The front panel of a 65 kg floor cleaning robot moves back when it touches something. Design its skin; a metal frame behind it is cut to suit.

Datum: floor under the drive axle, x forward, panel pushed home.
- The robot's nose follows a 418 mm radius about x = −134, and 172 mm corners about x = 103, y = ±68. Pushed home, the panel lies flush with it.
- The opening in the 3 mm shell is 372 wide and reaches up to z = 223, with 54 mm top corners. The skirt ends at z = 62.
- At rest the panel stands 16 mm ahead. No gap over 10 mm may open at its sides or top.
- A camera housing, 98 × 38 with 6 mm corners, passes through at z = 184. Its 104 × 44 rim is glued on outside.
- A drawer 198 wide is pulled out ahead below z = 75.
- Contact at 0.2 m/s, spring force up to 200 N. Wet floors, detergent.
- 200 a year.

At 200 a year a vacuum-formed skin needs one cheap form, so I take 3 mm ABS. The shape must then leave the form straight to the rear: the sides and top have 3° of draft, and the front edge is rounded to 7 mm.

A flat panel would leave a 13 mm gap at rest, the stroke less its own 3 mm. So a rim turns back into the opening as far as x = 209. With the panel out, the rim still ends within the shell's wall or behind it. Over the middle 290 mm the top of the rim is routed back to 19 mm deep, which is the stroke plus the shell's wall.

At x = 209 the rim lies 2.8 mm inside the opening, and the draft widens that gap towards the front.

The camera's hole is 99 × 39, which leaves 0.5 mm round the housing and 2.5 mm under its rim for glue. A notch 208 wide and up to z = 77 passes the drawer. The frame behind the skin takes the spring force.

The part in build123d (millimetres):

```python
"""Bumper."""

from functools import cache
from math import cos, radians, sin
from build123d import *

WALL = 3
SEAM_X = -38
HALF_W = 250
FRONT_PLAN = (SEAM_X, HALF_W, 3, 100, ((650, 9), (172, 74)), 0)
REAR_PLAN = (SEAM_X, HALF_W, 3, 30, ((420, 11), (195, 72)), 40)  # the robot's tail, which ends in a flat 80 wide
FRONT_SKIRT_Z = 62
SLOT_Z0 = 382
SLOT_Z1 = 422
BUMPER_HALF_W = 184
BUMPER_TOP_Z = 221
BUMPER_R = 52
BUMPER_TRAVEL = 16
BUMPER_BACK_X, BUMPER_TRIM, BUMPER_DRAFT, BUMPER_EDGE_R, BUMPER_RELIEF_W = 209, 15, 3, 7, 290  # its rim turns back into the shell
TRAY_NOTCH_W, TRAY_NOTCH_Z = 208, 77
BEZELS = {"Obstacle camera": (64, 70, 10, 338, 4), "Dock sensor": (96, 20, 7, 250, 4),
          "Depth camera": (104, 44, 9, 184, 4), "Colour camera": (28, 48, 13, 493, 4)}
BEZEL_LAP = 3
UP = (0, 0, 1)
STANDING = (Align.CENTER, Align.CENTER, Align.MIN)


def plan_arcs(plan, way):
    """The tangent arcs of a plan's left side: centre x, centre y, radius, first and last angle. way is 1 ahead and -1 astern."""
    x, y, angle, run, turns, flat = plan
    x, y, arcs = x + way * run * cos(radians(angle)), y - run * sin(radians(angle)), []
    for radius, end in (*turns, (None, 90)):
        radius = radius or (y - flat) / cos(radians(angle))
        cx, cy = x - way * radius * sin(radians(angle)), y - radius * cos(radians(angle))
        arcs.append((cx, cy, radius, angle, end))
        x, y, angle = cx + way * radius * sin(radians(end)), cy + radius * cos(radians(end)), end
    return arcs


def plan_edges(plan, way, inset):
    x, half, first, run, _, flat = plan
    edges, ends = [], []
    for side in (1, -1):
        rows = [[(cx + way * (r - inset) * sin(radians(t)), side * (cy + (r - inset) * cos(radians(t)))) for t in (a, (a + b) / 2, b)]
                for cx, cy, r, a, b in plan_arcs(plan, way)]
        edges += [Edge.make_three_point_arc(*row) for row in rows]
        if run:
            edges.append(Edge.make_line((x, side * (half - inset / cos(radians(first)))), rows[0][0]))
        ends.append(rows[-1][-1])
    return edges + ([Edge.make_line(*ends)] if flat else [])


def plan_face(front, rear, inset):
    face = Face(Wire(plan_edges(front, 1, inset) + plan_edges(rear, -1, inset)))
    return face if face.normal_at().Z > 0 else -face


def body_plan(inset):
    return plan_face(FRONT_PLAN, REAR_PLAN, inset)


NOSE_X = body_plan(0).bounding_box().max.X


@cache
def lower_body(inset):
    with BuildPart() as body:
        extrude(body_plan(inset), SLOT_Z1, dir=UP)
    return body.part


def bezel_outline(name, inset):
    w, h, r, z, _ = BEZELS[name]
    with BuildSketch() as shape:
        with Locations((0, z)):
            RectangleRounded(w - 2 * inset, h - 2 * inset, r - inset)
    return shape.sketch


def bumper_outline(grow):
    with BuildSketch() as shape:
        with Locations((0, BUMPER_TOP_Z + grow)):
            Rectangle(2 * (BUMPER_HALF_W + grow), BUMPER_TOP_Z - FRONT_SKIRT_Z + 25, align=(Align.CENTER, Align.MAX))
        fillet(shape.vertices().group_by(Axis.Y)[-1], BUMPER_R + grow)
        fillet(shape.vertices().group_by(Axis.Y)[0], 15)
    return shape.sketch


@cache
def bumper_body(inset):
    """Pushed home, flush with the shell."""
    back = BUMPER_BACK_X - BUMPER_TRIM
    with BuildPart() as body:
        extrude(Plane.YZ.offset(back) * bumper_outline(-inset), NOSE_X - back + 1, taper=BUMPER_DRAFT)
        add(lower_body(inset), mode=Mode.INTERSECT)
        flanks = body.faces().filter_by(lambda f: f.bounding_box().min.X < back + 1)
        fillet([e for e in body.edges() if sum(e in f.edges() for f in flanks) == 1], BUMPER_EDGE_R - inset)
    return body.part


def rounded(x, y, length, width, radius):
    with BuildSketch() as shape:
        with Locations((x, y)):
            if 2 * radius == length == width:
                Circle(radius)
            else:
                RectangleRounded(length, width, radius)
    return shape.sketch


def sensor_opening(name):
    return Plane.YZ.offset(150), bezel_outline(name, BEZEL_LAP - 0.5)


def bumper_openings():
    with BuildSketch() as relief:  # the top of the rim is cut back along the shell's inside
        with Locations((-BUMPER_TRAVEL, 0)):
            add(body_plan(WALL))
        with Locations((BUMPER_BACK_X - BUMPER_TRIM, 0)):
            Rectangle(NOSE_X, BUMPER_RELIEF_W, align=(Align.MIN, Align.CENTER), mode=Mode.INTERSECT)
        fillet(relief.vertices().filter_by(lambda v: abs(v.Y) > BUMPER_RELIEF_W / 2 - 1), 10)
    return [sensor_opening("Depth camera"), (Plane.YZ.offset(150), rounded(0, FRONT_SKIRT_Z, TRAY_NOTCH_W, 2 * (TRAY_NOTCH_Z - FRONT_SKIRT_Z), 6)),
            (Plane.XY.offset(BUMPER_TOP_Z - BUMPER_R), relief.sketch)]


def rout(openings):
    for plane, shape in openings:
        extrude(plane * shape, 200, dir=plane.z_dir, mode=Mode.SUBTRACT)


def trim(x0, x1, z0, z1):
    with Locations(((x0 + x1) / 2, 0, z0)):
        Box(x1 - x0, 600, z1 - z0, align=STANDING, mode=Mode.INTERSECT)


with BuildPart() as bumper:
    add(bumper_body(0))
    trim(BUMPER_BACK_X, 400, FRONT_SKIRT_Z, SLOT_Z0)
    add(bumper_body(WALL), mode=Mode.SUBTRACT)
    rout(bumper_openings())

result = bumper.part
```
